- Top edge of a wire basket for spray bottles, hung on the push handle of a cleaning trolley. It holds the basket's shape and passes its weight to the hanger.
- Datum: middle of the rear long side.
- Hanger: two upright 5 mm wires, 106 mm to each side of the datum, welded against the outside of the rear side.
- Mesh: 3 mm wires end against the inside of the rim. Nine stand along each long side at 29.5 mm pitch, centred; five along each short side at 27.5 mm pitch, centred.
- Contents: three 80 mm bottles in a row, with cloths beside them; 50 N in all.
- Room: 370 mm across, 180 mm forward.
- Wet hands and disinfectant; no sharp ends.
- One per trolley, 5,000 a year.

Three bottles need 240 mm by 80 inside the mesh. A rectangle of 280 x 135 mm on the wire's centre line leaves about 269 x 124, with space for cloths. It also keeps every mesh wire on a straight, clear of the corners.

The wire is 5 mm S235. If all 50 N hung midway between the hanger's wires, 212 mm apart, the moment would be 50 x 212 / 4 = 2.65 Nm, or 216 MPa. That is just inside yield; 4 mm wire would pass 400 MPa.

One length is bent on the CNC wire bender. The corners have a 5 mm inside radius, one wire diameter, which the wire takes without cracking. The ends meet in a butt weld on the rear side, 14.75 mm from the middle. That is halfway between two mesh wires, so neither weld disturbs the other. The welded basket is chromed.

The model, in OpenSCAD:

```openscad
// Basket rim.

$fn = 96;

RIM_WIRE = 5;
RIM_BEND = 7.5;
BASKET_X = 135;
BASKET_Y = 280;
SHORT_PITCH = 29.5;
BUTT_GAP = 0.1;  // where a wire closes on itself

start_y = (SHORT_PITCH - BUTT_GAP) / 2;
end_y = (SHORT_PITCH + BUTT_GAP) / 2;
side_y = BASKET_Y / 2;

eps = 0.01;  // straights run this far into the bends

module wire_x(y, from, to) {
    translate([from, y, 0])
        rotate([0, 90, 0])
            cylinder(d = RIM_WIRE, h = to - from);
}

module wire_y(x, from, to) {
    translate([x, from, 0])
        rotate([-90, 0, 0])
            cylinder(d = RIM_WIRE, h = to - from);
}

// quarter turn about [x, y], counter-clockwise from angle a
module bend(x, y, a) {
    translate([x, y, 0])
        rotate([0, 0, a])
            rotate_extrude(angle = 90)
                translate([RIM_BEND, 0])
                    circle(d = RIM_WIRE);
}

module basket_rim() {
    bend_y = side_y - RIM_BEND;
    bend_x = BASKET_X - RIM_BEND;

    union() {
        wire_y(0, -bend_y - eps, start_y);
        bend(RIM_BEND, -bend_y, 180);
        wire_x(-side_y, RIM_BEND - eps, bend_x + eps);
        bend(bend_x, -bend_y, 270);
        wire_y(BASKET_X, -bend_y - eps, bend_y + eps);
        bend(bend_x, bend_y, 0);
        wire_x(side_y, RIM_BEND - eps, bend_x + eps);
        bend(RIM_BEND, bend_y, 90);
        wire_y(0, end_y, bend_y + eps);
    }
}

basket_rim();
```
